Inside the soft shell of an exoskeleton's thigh cuff, this part takes the hip motor's push from a link at the thigh's outer side round to a strap in front. From the thigh's centre, the shell's inner faces lie 75 mm outward and 67 mm forward with a 55 mm corner radius; the link, 24 mm wide, lies on the thigh's side of this part with M4 threads at ±6.5 mm fore and aft and ±28 mm in height, and the strap's four nuts have 6 mm barrels at ±12 mm across and ±14 mm in height. The strap pulls fore and aft with 86 N at every stride and 205 N at peak, nothing may press into the shell, and 100 are made a year for wear in sweat and rain.

The strap pulls at the thigh's middle and the link holds at its side, so the part is a bent cantilever. At peak its root carries 205 N × 73 mm = 15 N·m.

A strip 84 mm high and 3.42 mm thick keeps the cuff slim. Less the two countersunk holes in a row, its section modulus is about 138 mm³, which gives about 110 MPa at peak and 45 MPa at each stride. 7075-T6 bears that with a margin for fatigue, and anodising protects it.

The strip is laser-cut and rolled once to the shell's 55 mm corner. That is some fifteen thicknesses, wide enough for this hard temper. The link's screws are countersunk in the outer face, so the shell lies flat on them. In front the strip runs 20 mm past the middle, to take all four 6.1 mm nut holes.

The model, in CadQuery:

```python
"""Cuff stay. Reaches from the thigh link round the front of the thigh, under the liner. Rated torque bends it with 45 MPa at its screws, the peak with 110."""

import cadquery as cq

CUFF_T = 3
CUFF_X = (-70, 152)
CUFF_W = 156
CUFF_R = 58
CUFF_SCREWS = (24, 28)
STAY_T, STAY_H, STAY_END, STAY_SCREWS = 3.42, 84, 14, (13, 56)
SLEEVE_NUT = (6, 4.5)
CLEAR = {3: 3.4, 4: 4.5, 5: 5.5, 6: 6.6}

front, outer = CUFF_X[0] + CUFF_T, CUFF_T - CUFF_W / 2
top = CUFF_W / 2 - CUFF_R
radius = CUFF_R - CUFF_T

# A bent strip, edge on; radius outside the bend.
stay = (
    cq.Workplane("XY")
    .moveTo(front, top)
    .lineTo(front, outer + radius)
    .tangentArcPoint((front + radius, outer), relative=False)
    .lineTo(STAY_END, outer)
    .lineTo(STAY_END, outer + STAY_T)
    .lineTo(front + radius, outer + STAY_T)
    .tangentArcPoint((front + STAY_T, outer + radius), relative=False)
    .lineTo(front + STAY_T, top)
    .close()
    .extrude(STAY_H / 2, both=True)
)

stay = (
    stay.copyWorkplane(cq.Workplane("XZ", origin=(0, outer, 0)))
    .rarray(*STAY_SCREWS, 2, 2)
    .cskHole(CLEAR[4], round(2.24 * 4, 2), 90)
)

stay = (
    stay.copyWorkplane(cq.Workplane("ZY", origin=(front, 0, 0)))
    .rarray(CUFF_SCREWS[1], CUFF_SCREWS[0], 2, 2)
    .hole(SLEEVE_NUT[0] + 0.1)
)

result = stay
```
